- Where two diagonals meet the top rail of a multirotor's side truss, this part carries load past the welds, which soften the tubes.
- Datum: the point on the rail's underside where the front diagonal's centre line arrives.
- Top rail: 30 mm deep, rising 3.5° aft.
- Front diagonal: 20 mm square, climbing aft at 21.3° to the datum.
- Seat diagonal: 20 mm square, leaving the underside 54 mm aft of the datum and falling aft at 37.2°.
- The outer faces of all three are flush, with the welds between them dressed level, and open to the outside.
- The front diagonal carries up to 2.0 kN at full thrust. The welds take at least half.
- Tube walls are 2 mm, and can be reached from outside only.
- Four a year, two on each aircraft.

Three flush faces call for one flat plate, and tubes that are closed from behind call for blind rivets. I cut it by laser from 2 mm 6061-T6, as thick as the tube walls.

Three rivets hold it to the rail, and two, 18 mm apart, to each diagonal, all on the centre lines. If the plate takes half of the 2.0 kN, each of the front diagonal's two rivets carries 500 N, or 40 MPa in a 4 mm shank.

The outline is the shortest line round the seven holes, moved out by 9 mm. That gives every 4.1 mm hole more than two diameters of edge distance, rounds all corners and leaves no idle metal. The plate is about 142 × 55 mm. It has no bend, so the same piece turned over fits the other side of the aircraft.

The part in CadQuery (millimetres):

```python
"""Apex gusset, as it lies on the left truss. The origin is the middle of the foremost rail hole, at half the plate's thickness; x runs aft, y up and z outward. The brief's datum is at x = 40, y = -12.6."""

import math
import cadquery as cq

RAIL = (20, 30, 2)
TUBE = (20, 20, 2)
HALF, RAIL_HALF = TUBE[0] / 2, RAIL[1] / 2
TOP_Z, TOP_ANGLE = 512, 3.5  # top rail at x = 0
LOW_Z, LOW_ANGLE = 315, -1.5  # lower rail at x = 0
LEG_POST_X = -555
FRONT_DIAGONAL_RISE, FRONT_DIAGONAL_X = 25, -212
SEAT_DIAGONAL_X = (-158, 58)
GUSSET_T, GUSSET_EDGE, RIVET_PITCH = 2, 9, 18
RIVET_HOLE = 4.1


def rail_line(z0, angle):
    """Points along a rail of the left truss, as (x, z): on its centre line, or on a face so far above it."""
    way = math.radians(angle)
    return lambda x, above=0: cq.Vector(x, z0 + x * math.tan(way) + above / math.cos(way))


def end_row(start, end, first):
    """Two rivets on the centre line of a diagonal, the first so far from its start."""
    axis = (end - start).normalized()
    return [start + axis * first, start + axis * (first + RIVET_PITCH)]


top, low = rail_line(TOP_Z, TOP_ANGLE), rail_line(LOW_Z, LOW_ANGLE)

rail_row = [top(FRONT_DIAGONAL_X + step) for step in (-40, 18, 76)]
front_row = end_row(top(FRONT_DIAGONAL_X, -RAIL_HALF), low(LEG_POST_X + HALF, FRONT_DIAGONAL_RISE), 28)
seat_row = end_row(top(SEAT_DIAGONAL_X[0], -RAIL_HALF), low(SEAT_DIAGONAL_X[1], HALF), 16)

spots = [(p - rail_row[0]).toTuple()[:2] for p in rail_row + front_row + seat_row]
corners = [spots[0], spots[4], spots[6], spots[2]]  # the outermost rivets

result = (
    cq.Workplane("XY")
    .polyline(corners)
    .close()
    .offset2D(GUSSET_EDGE)
    .extrude(GUSSET_T / 2, both=True)
    .faces(">Z")
    .workplane(origin=(0, 0, 0))
    .pushPoints(spots)
    .hole(RIVET_HOLE)
)
```
